Our aircraft lands on its belly. The skid first touches at y = −50, and a hard landing puts 450 N upward there. Design the member on the midplane that spreads this force from the glued belly seam into the frame.

Positions: y forward from the wing's leading edge, z up from the skid's sole. The member stands between two 3 mm bulkheads, whose facing sides are at y = −8 and −160. Slots 3.2 mm wide await it: z = 11.9 to 20.1 in the front one, 29.9 to 38.1 in the rear one. Above lies an equipment tray, underside at z = 42, itself held by two 12 × 3 mm tabs at each end. Two openings in the tray cross the midplane, from y = −16 to −44 and from −124 to −151. The belly skin's inside rises from about z = 5 at the front to 7 at y = −50 and 25 at the rear. It's dry inside. Yearly need: 100.

The force enters between two bulkheads, so the member is a beam on edge, glued to the seam below and the tray above. It is 3 mm birch plywood, cut by laser to the belly's curve.

Two windows lighten it. They lie behind the touchdown point, and from the front bulkhead to y = −52 the plate is solid. Even with all 450 N in the last 9 mm of that, from y = −43 to −52, compression is 450 / 27 = 17 MPa. A third window, 28 × 20 mm, would find room ahead of the touchdown point, but would leave only 8 mm strips below and above it: alone, near its rounded corners, they would see about 326 / 2 × 10 / 35 = 47 MPa in bending and 10 MPa lengthwise, 57 MPa in all, where birch plywood bears about 40. The glued skin would back the lower strip, but the upper one would lie under the tray's front opening, with nothing to rely on, and be too weak by some 17 MPa. Solid and 35 mm high, the plate sees 326 × 42 / 612 = 22 MPa at the touchdown point, for about 1 g more. The strips round the window just behind that point are the weakest: with the rear end's 124 N they see 124 / 2 × 10 / 35 = 18 MPa in bending and 124 × 94 / 25 / 24 = 19 MPa lengthwise, 37 MPa in all, and there the tray backs the upper one.

A tenon at each end, 8 mm high, locates the plate in its bulkhead. The front one alone would see 326 N on 24 mm², or 14 MPa in shear, too much to rely on. The tray's two front tabs, of 36 mm² each, can't relieve it: ahead of its opening the tray is a strip only 8 mm wide. To bring the tabs their share by area, 326 × 72 / 96 = 245 N, it would bend over the 28 mm between them at 245 × 28 / 8 / 12 = 71 MPa, even with both ends held fast. So a spruce strip, 8 × 8 mm and 22 mm long, is glued into the corner on each side of the plate, against the front bulkhead from z = 8 to 30. On 2 × 8 × 22 = 352 mm² of glue, the 326 N make 0.9 MPa in shear. The model below is the plate alone: the two spruce strips are separate pieces, glued in once the plate stands in its slots.

The part in CadQuery (millimetres):

```python
"""Aft keel. Backs the seam over the skid where it touches down, and takes the landing to the equipment tray and two bulkheads.
The plate is drawn flat: x here is the brief's y, y is its z, and z runs through the thickness."""

import math
import cadquery as cq

SIDES = (1, -1)
GLUE = 0.1  # bond line
FAR = 1500
ROWS = [(-680, 76, 114, 19, 2), (-600, 73, 116, 21, 2), (-480, 68, 121, 27, 2.1), (-360, 60, 127, 37, 2.3), (-250, 45, 131, 48, 2.6), (-150, 22, 133, 58, 2.8), (-50, 6, 132, 64, 3), (50, 3, 128, 66, 3), (200, 3, 120, 66, 3), (310, 8, 113, 63, 2.8), (410, 10, 111, 62, 2.7)]
DOME = 85
WALL = 1
DRAFT = 1.5
PLY = 3
FRONT_FRAME = -8
MID_FRAME = -163
GEAR_TRAY_Z = 42
AFT_KEEL_TENONS = [(FRONT_FRAME, 12, 20), (MID_FRAME, 30, 38)]  # bulkhead, from z, to z
AFT_KEEL_WINDOWS = [((-66, 25.5), 28, 17, 6), ((-103, 28.5), 28, 12, 5)]  # none ahead of the touchdown point, where the tray's opening leaves the plate unbacked


def slab(x0, x1, y0, y1, z0, z1):
    """A block between these planes."""
    return cq.Workplane("XY", origin=(x0, y0, z0)).box(x1 - x0, y1 - y0, z1 - z0, centered=False)


def oblong(at, length, width, r):
    """A rounded opening, through the plate."""
    return cq.Workplane("XY", origin=(*at, 0)).box(length, width, PLY, centered=(True, True, False)).edges("|Z").fillet(r)


def half_section(y, z0, z1, half, n, side):
    """One side of a section, a superellipse that leans in from the seam by the draft."""
    mid, high = (z0 + z1) / 2, (z1 - z0) / 2
    lean = math.tan(math.radians(DRAFT)) * half
    turns = [k * math.pi / 400 for k in range(401)]
    out = [abs(math.sin(t)) ** (2 / n) if 0 < k < 400 else 0 for k, t in enumerate(turns)]
    fine = [cq.Vector(side * half * r, y, mid + (high - lean * r) * math.copysign(abs(math.cos(t)) ** (2 / n), math.cos(t))) for t, r in zip(turns, out)]
    run = [0]
    for a, b in zip(fine, fine[1:]):
        run.append(run[-1] + (b - a).Length)
    spots = [(sum(r <= s for r in run) - 1, s) for s in (run[-1] * k / 12 for k in range(1, 12))]
    points = [fine[0], *(fine[i] + (fine[i + 1] - fine[i]) * ((s - run[i]) / (run[i + 1] - run[i])) for i, s in spots), fine[-1]]
    ways = [cq.Vector(way * side * half, 0, -lean).normalized() * (run[-1] / 12) for way in (1, -1)]
    return cq.Edge.makeSpline(points, tangents=ways, parameters=list(range(13)), scale=False)


def stations(inset, past):
    """ROWS, inset all round and closed by the dome, at even steps on curves that never overshoot them."""
    slope = lambda k, i: (ROWS[min(k + 1, len(ROWS) - 1)][i] - ROWS[max(k - 1, 0)][i]) / (ROWS[min(k + 1, len(ROWS) - 1)][0] - ROWS[max(k - 1, 0)][0])
    rows = [(r[0], *(r[i] + way * inset * math.hypot(1, slope(k, i)) for i, way in ((1, 1), (2, -1), (3, -1))), r[4]) for k, r in enumerate(ROWS)]
    rows[0] = (rows[0][0] - past, *(rows[0][i] - past * slope(0, i) for i in (1, 2, 3)), rows[0][4])
    y, z0, z1, half, n = rows.pop()
    for f in (1, 0.99, 0.97, 0.93, 0.87, 0.8, 0.7, 0.6, 0.5, 0.4, 0.3, 0.2, 0.1):
        mid, high = (z0 + z1) / 2, (z1 - z0) / 2
        rows.append((y - DOME + (DOME - inset) * math.sqrt(1 - f * f), mid - high * f, mid + high * f, half * f, n))
    steps = [math.hypot(b[0] - a[0], b[3] - a[3]) * (1 if b[0] > y - DOME else 0.4) for a, b in zip(rows, rows[1:])]
    rates = [[(v - u) / h for u, v in zip(a, b)] for a, b, h in zip(rows, rows[1:], steps)]
    slopes = [rates[0], *([2 * p * q / (p + q) if p * q > 0 else 0 for p, q in zip(a, b)] for a, b in zip(rates, rates[1:])), rates[-1]]
    out, count = [], 36
    for i in range(count):
        s, k = i * sum(steps) / (count - 1), 0
        while k < len(steps) - 1 and s > steps[k]:
            s, k = s - steps[k], k + 1
        t, h = s / steps[k], steps[k]
        out.append([(1 + 2 * t) * (1 - t) ** 2 * a + t * (1 - t) ** 2 * h * p + t * t * (3 - 2 * t) * b + t * t * (t - 1) * h * q for a, b, p, q in zip(rows[k], rows[k + 1], slopes[k], slopes[k + 1])])
    return out


def hull(inset=0, past=0):
    """The fuselage as a solid, inset from its outside; past lengthens it at the tail."""
    return cq.Solid.makeLoft([cq.Wire.assembleEdges([half_section(*row, s) for s in SIDES]) for row in stations(inset, past)])


def room():
    """What frames and fittings may fill."""
    return hull(WALL + GLUE, 1)


def outline_at(solid, plane):
    """The section of a solid, as a face in that plane's coordinates."""
    section = solid.intersect(cq.Face.makePlane(4 * FAR, 4 * FAR, plane.origin, plane.zDir))
    return section.Faces()[0].moved(plane.location.inverse)


outline = outline_at(room(), cq.Plane.named("YZ", origin=(PLY / 2, 0, 0)))
keel = cq.Workplane(obj=cq.Solid.extrudeLinear(outline, cq.Vector(0, 0, PLY)))
keel = keel.intersect(slab(MID_FRAME + PLY, FRONT_FRAME, 0, GEAR_TRAY_Z, 0, PLY))
for y, z0, z1 in AFT_KEEL_TENONS:  # they locate the plate; at the front, two spruce strips 8 x 8 x 22, glued in beside it, carry the load
    keel = keel.union(slab(y, y + PLY, z0, z1, 0, PLY))
for window in AFT_KEEL_WINDOWS:
    keel = keel.cut(oblong(*window))

result = keel
```
